The last joint of a robot arm needs a tool face to ISO 9409-1-50-4-M6: 63 mm outside, a 31.5 mm centring recess 6 mm deep, four M6 threads on a 50 mm circle, and a 6 mm pin hole on that circle, midway between two threads. It bolts to the output ring of a gear. That ring has a 37 mm centring bore, eight M3 threads on a 43 mm circle (the first 22.5° from the gear's reference line), and a 3 mm locating hole on the same circle, on the line; the tool's pin lies opposite. A cable tube of 10 mm outside ends in the piece, and must stay out of the tool's recess. The gripper and its part weigh about 6 kg and bend the face with 7 N m; the gear can twist it with 19 N m. Every millimetre of height adds to the wrist's load. Fifty a year, for indoor use.

Height is what I can save. The recess takes 6 mm, and 3 mm below it complete a flange of 9 mm. A pilot of 36.96 mm reaches another 1.5 mm into the gear, so the floor is 4.5 mm thick round the tube's bonded bore of 10.06 mm. The tube ends level with that floor.

The M3 heads must not stand above the tool face, so they sink into 6.2 mm counterbores with 5 mm left under them. At 19 N m and a friction of 0.15, each screw has to clamp with 19 / (8 × 0.0215 × 0.15) = 0.74 kN. Between a counterbore and the nearest M6 thread 3.6 mm of metal remains.

The locating hole is reamed to 2.98 mm, so that a 3 mm pin presses in and clocks the flange on the gear.

The piece is round and small: I turn it from 6061-T6, then drill, ream and tap it. Indoors the aluminium can stay bare.

CAD program (FreeCAD, mm):

```python
"""Tool flange. ISO 9409-1-50-4-M6."""

import math
import FreeCAD as App
import Part
from FreeCAD import Vector

CLEAR = {2: 2.4, 2.5: 2.9, 3: 3.4, 4: 4.5, 5: 5.5, 6: 6.6, 8: 9}
PLAY = 0.04  # off a pilot's diameter
BOND = 0.06  # added to the diameter of a bonded bore
HAND = 84
DOWEL = 3
DOWEL_SEAT = DOWEL - 0.02  # reamed in each flange for a press fit
OUTPUT_T = 5  # metal left under the M3 heads

WRIST = dict(
    roll_face=54.5,  # housing
    flex_d=35,  # high-torque gear
    output_pcd=43, output_screws=8, screw=3,
    flange=3, tube_d=10)  # motor
TOOL_RECESS = 6  # ISO 9409-1-50-4-M6
FLAT_GEAR = 17.5  # axis 6 carries no weight moment, and takes the flat gear of the same size
TOOL_T = HAND - WRIST["roll_face"] - WRIST["flange"] - FLAT_GEAR
TOOL_D, TOOL_PCD, TOOL_BORE, TOOL_PIN = 63, 50, 31.5, 6  # ISO 9409-1-50-4-M6


def polar(r, degrees):
    return r * math.cos(math.radians(degrees)), r * math.sin(math.radians(degrees))


def circle_of(pcd, count, z=0, start=0):
    return [Vector(*polar(pcd / 2, start + 360 * k / count), z) for k in range(count)]


def half_section(*points):
    """The half section of a turned piece through (diameter, z); a third number chamfers that corner."""
    spots, path = [Vector(p[0] / 2, 0, p[1]) for p in points], []
    for k, (point, spot) in enumerate(zip(points, spots)):
        if len(point) > 2:
            for side in (-1, 1):
                direction = spots[(k + side) % len(spots)] - spot
                direction.normalize()
                path.append(spot + direction * point[2])
        else:
            path.append(spot)
    return Part.Face(Part.makePolygon(path + [path[0]]))


def drilled(shape, places, d, depth):
    return shape.cut([Part.makeCylinder(d / 2, depth, place, Vector(0, 0, -1)) for place in places])


def opened(shape, places, d, height):
    """Room above a face: a counterbore or a pocket, from its floor."""
    return shape.cut([Part.makeCylinder(d / 2, height, place) for place in places])


def output_holes(m, z):
    return circle_of(m["output_pcd"], m["output_screws"], z, 180 / m["output_screws"])


def dowel_hole(m, z):
    return [Vector(m["output_pcd"] / 2, 0, z)]


m = WRIST
output_bore = m["flex_d"] + 2
pilot, bore, floor = output_bore - PLAY, m["tube_d"] + BOND, TOOL_T - TOOL_RECESS
profile = half_section((bore, -1.5, 0.3), (pilot, -1.5, 0.4), (pilot, 0), (TOOL_D - PLAY, 0, 0.4), (TOOL_D - PLAY, TOOL_T, 0.6), (TOOL_BORE, TOOL_T, 0.5),
                       (TOOL_BORE, floor), (bore, floor, 0.3))
flange = profile.revolve(Vector(0, 0, 0), Vector(0, 0, 1), 360)
flange = drilled(flange, output_holes(m, TOOL_T), CLEAR[m["screw"]], TOOL_T)
flange = opened(flange, output_holes(m, OUTPUT_T), 6.2, TOOL_T)
flange = drilled(flange, dowel_hole(m, TOOL_T), DOWEL_SEAT, TOOL_T)
flange = drilled(flange, circle_of(TOOL_PCD, 4, TOOL_T, 45), 6, TOOL_T)
flange = drilled(flange, [Vector(-TOOL_PCD / 2, 0, TOOL_T)], TOOL_PIN, TOOL_T)

result = flange
Part.show(result)
```
